Background: a servo stator has one coil wound straight onto each of its 12 teeth. At both ends of the iron, something must insulate the wire and keep its turns in place. 16,000 pieces a year, two per motor.

Datum: end face of the iron, and the axis.
- Iron: bore 60, teeth 8.5 wide, slot mouths 3 wide, slot bottoms 43 mm out beside the teeth and 44.5 mm midway between them.
- Slot liners stand 4 mm past the iron; the wire must cross the tooth no lower than that.
- Winding: 31 turns of 1.0 mm wire, up to 8 mm from the iron at radius 33 and 10.5 mm at radius 42.3.
- A rotor of 58.7 mm turns in the bore and is pushed through it.
- Room: 95 mm across, 18 mm from the iron.
- At one end a lead tray is clocked by a key 2.9 wide and 4.8 long, at radius 46. The tray reaches round the outer fence at radius 46.8, down to 4 mm from the iron.
- 560 V supply, winding at 155 °C, resin impregnation.

PPS with 40% glass stays stiff at 155 °C, insulates and takes the resin. It also flows into thin fences, so the part is injection moulded, with a flat underside as the parting face.

The 2 mm plate repeats the slotted shape of the iron. On each tooth a saddle adds another 2 mm, which lifts the wire to the 4 mm of the liners' ends, so it does not press them down to the plate. It still turns on their edges, as the saddle's top is 7.3 mm wide and the liners stand 8.5 mm apart.

Two fences hold the turns. The outer one is a ring that reaches 11 mm from the iron, just above the winding's 10.5 mm. The inner ones, one per tooth, reach 8.5 mm against 8 mm. They are 11 mm wide, which leaves gaps for the wire to enter the slots. The bore of 60.4 mm stays behind the iron's, clear of the rotor. A notch 3 mm wide and 5 mm deep in the outer fence takes the tray's key. Every former has it, so one mould serves both ends.

CAD program (CadQuery, mm):

```python
"""Coil former. A plate slotted like the iron, with a fence outside and inside the end turns, and on each tooth a saddle that lifts the wire to the liners' ends."""

import math
import cadquery as cq

STOCK = 0.5
DRAFT_OUT = 1
GUARD_ANGLE = 180
STATOR_BORE = 60
SLOTS, TOOTH_W, TIP_R, YOKE_R, SLOT_MOUTH, SLOT_FILLET = 12, 8.5, 31.6, 43, 3, 0.8
FORMER_T, FORMER_D, FORMER_BORE, SADDLE_H, SADDLE_W = 2, 94.6, 60.4, 2, 8
FENCE_H, FENCE_T, FENCE_R, TIP_FENCE_H, TIP_FENCE_W = 9, 1.3, 45.3, 6.5, 11
COIL_TO = 42.3
GUARD_KEY_W, GUARD_KEY_L = 3, 5  # notch in the outer fence for the lead tray's key


def lean(depth, angle):
    return abs(depth) * math.tan(math.radians(angle))


def polar(radius, angle):
    return radius * math.cos(math.radians(angle)), radius * math.sin(math.radians(angle))


def turned_by(point, angle):
    return polar(math.hypot(*point), math.degrees(math.atan2(point[1], point[0])) + angle)


PITCH = 360 / SLOTS


def mirrored(side, middle):
    return [*side, middle, *[(x, -y) for x, y in side[::-1]]]


def slot_outline():
    """Corners of a slot and its mouth, the slot centred on X."""
    half = math.radians(PITCH / 2)
    lip = ((TIP_R - SLOT_MOUTH / 2 * math.sin(half)) / math.cos(half), -SLOT_MOUTH / 2)
    flank = [turned_by((u, TOOTH_W / 2), -PITCH / 2) for u in (TIP_R, YOKE_R)]
    return mirrored([(STATOR_BORE / 2 - 2, -SLOT_MOUTH / 2), lip, *flank], (YOKE_R / math.cos(half), 0))


def slotted(outside, bore, thickness):
    # the corners of the mouth stay sharp
    slot = (
        cq.Workplane("XY")
        .polyline(slot_outline())
        .close()
        .extrude(thickness)
        .edges("|Z")
        .filter(lambda e: abs(abs(e.Center().y) - SLOT_MOUTH / 2) > 0.01)
        .fillet(SLOT_FILLET)
        .val()
    )
    slots = cq.Workplane("XY").polarArray(0, PITCH / 2, 360, SLOTS).eachpoint(lambda loc: slot.moved(loc))
    return cq.Workplane("XY").circle(outside / 2).circle(bore / 2).extrude(thickness).cut(slots)


thin, top = lean(FENCE_H, DRAFT_OUT), FORMER_T + FENCE_H
fence = (
    cq.Workplane("XZ")
    .polyline([(FENCE_R, FORMER_T), (FENCE_R + FENCE_T + thin, FORMER_T), (FENCE_R + FENCE_T, top), (FENCE_R + thin, top)])
    .close()
    .revolve(360, (0, 0, 0), (0, 1, 0))
)

key_lean = lean(GUARD_KEY_L, DRAFT_OUT)
guard_key = (
    cq.Workplane("XY", origin=(*polar(FENCE_R, GUARD_ANGLE), top - GUARD_KEY_L))
    .rect(4 * FENCE_T, GUARD_KEY_W)
    .workplane(offset=GUARD_KEY_L)
    .rect(4 * FENCE_T + 2 * key_lean, GUARD_KEY_W + 2 * key_lean)
    .loft()
)

tip_fences = (
    cq.Workplane("XY", origin=(0, 0, FORMER_T))
    .polarArray(TIP_R - FENCE_T / 2 - 0.05, 0, 360, SLOTS)
    .rect(FENCE_T, TIP_FENCE_W)
    .extrude(TIP_FENCE_H, taper=DRAFT_OUT)
)

saddles = (
    cq.Workplane("XY", origin=(0, 0, FORMER_T))
    .polarArray((TIP_R - STOCK + COIL_TO) / 2, 0, 360, SLOTS)
    .rect(COIL_TO - TIP_R + STOCK, SADDLE_W)
    .extrude(SADDLE_H, taper=10 * DRAFT_OUT)
)

result = (
    slotted(FORMER_D, FORMER_BORE, FORMER_T)
    .union(fence)
    .cut(guard_key)
    .union(tip_fences)
    .union(saddles)
)
```
